Sixty a year are needed of the main support for a motor shelf, in an indexer that works in clean air at 20 to 25 °C. With the datum on the cam shaft's axis in the base's top face, the shelf's underside lies at height 51 mm, its left edge at x = −114 and its front edge at y = −50, and its motor's pinion turns at x = −54, y = 0; a separate post holds up the shelf's rear end, from y = 68. The support must fix the pinion's distance from the cam shaft's gear, also after the shelf has been off, and take a tooth force of 6 N m / 39 mm = 154 N along y, while the cams sweep a radius of 89.5 mm beside it.

Gear teeth mesh well only if their centre distance holds, so this support has to locate the shelf as well as carry it. I chose a wall of 6061, 15 mm thick, 114 mm long and 51 mm high, milled and anodised.

Its length runs along y, the direction of the 154 N tooth force, so the force meets the wall's stiff side. The inner face stands at x = −96, which clears the cams by 6.5 mm.

Two M5 screws enter each edge, in the middle of the thickness, with 5 mm of metal on both sides of the thread. Two 4 mm dowels place the foot on the base, 55 mm apart. One has a reamed hole and the other a slot along the wall, so the wall cannot turn and the dowels' distance need not be exact. Two more reamed holes in the top, 38 mm apart, hold the dowels on which the shelf is set down.

The part in OpenSCAD (millimetres):

```openscad
// Shelf wall. Heights are from the base's top face; the cam shaft's axis stands at x = -100, y = 0, so x here is 100 less than from that axis.

$fn = 96;

UP = [0, 0, 0];  // turns of a tool that is drawn along +z
DOWN = [180, 0, 0];
SCREW_D = 5;
SCREW_LENGTH = 20;
DOWEL_D = 4;
DOWEL_LENGTH = 12;
PITCH = 0.8;
LOCATE = 0.01;
BASE_THICK = 15;
SHELF_Z = [51, 70.5];
SHELF_WALL = [[-211, -196], [-44, 70]];
SHELF_SCREWS = [for (y = [-37, 51]) [-203.5, y, SHELF_Z[1] - 8.5]];
FOOT_SCREWS = [for (y = [-30, 55]) [-203.5, y, 5.5 - BASE_THICK]];
BASE_DOWELS = [for (y = [-15, 40]) [-203.5, y, -7]];
SHELF_DOWELS = [for (y = [-12, 26]) [-203.5, y, SHELF_Z[0] - 7]];
DOWEL_SLOT = 1;  // a dowel's slot is so much longer than it is wide

module block(xs, ys, zs) {
    translate([xs[0], ys[0], zs[0]])
        cube([xs[1] - xs[0], ys[1] - ys[0], zs[1] - zs[0]]);
}

module drill(starts, way, d, depth) {
    for (start = starts)
        translate(start) rotate(way) cylinder(d = d, h = depth);
}

// Tapped holes: the thread runs 1.5 pitches past the screw's tip, and the drill 3 more.
module tap(seats, way) {
    drill(seats, way, SCREW_D, SCREW_LENGTH + 1.5 * PITCH);
    drill(seats, way, SCREW_D - PITCH, SCREW_LENGTH + 4.5 * PITCH);
}

// Reamed holes H7, 1 longer than the dowel at each end; the drill goes 1.5 further.
module ream(seats) {
    for (hole = [[DOWEL_D, 1], [DOWEL_D - 0.2, 2.5]])
        translate([0, 0, -hole[1]])
            drill(seats, UP, hole[0], DOWEL_LENGTH + 2 * hole[1]);
}

// A slot that points at the seat which locates the piece: its dowel keeps the piece from turning, and their distance is free.
module dowel_slot(seat, toward, past = 1) {
    translate([seat[0], seat[1], seat[2] - past])
        rotate(atan2(toward[1] - seat[1], toward[0] - seat[0]))
            linear_extrude(DOWEL_LENGTH + 2 * past)
                hull()
                    for (side = [-1, 1])
                        translate([side * DOWEL_SLOT / 2, 0])
                            circle(d = DOWEL_D + LOCATE);
}

// The seats of a piece that is set down on two dowels.
module hole_and_slot(pair) {
    ream([pair[0]]);
    dowel_slot(pair[1], pair[0]);
}

difference() {
    block(SHELF_WALL[0], SHELF_WALL[1], [0, SHELF_Z[0]]);
    tap(FOOT_SCREWS, UP);
    tap(SHELF_SCREWS, DOWN);
    hole_and_slot(BASE_DOWELS);
    ream(SHELF_DOWELS);
}
```
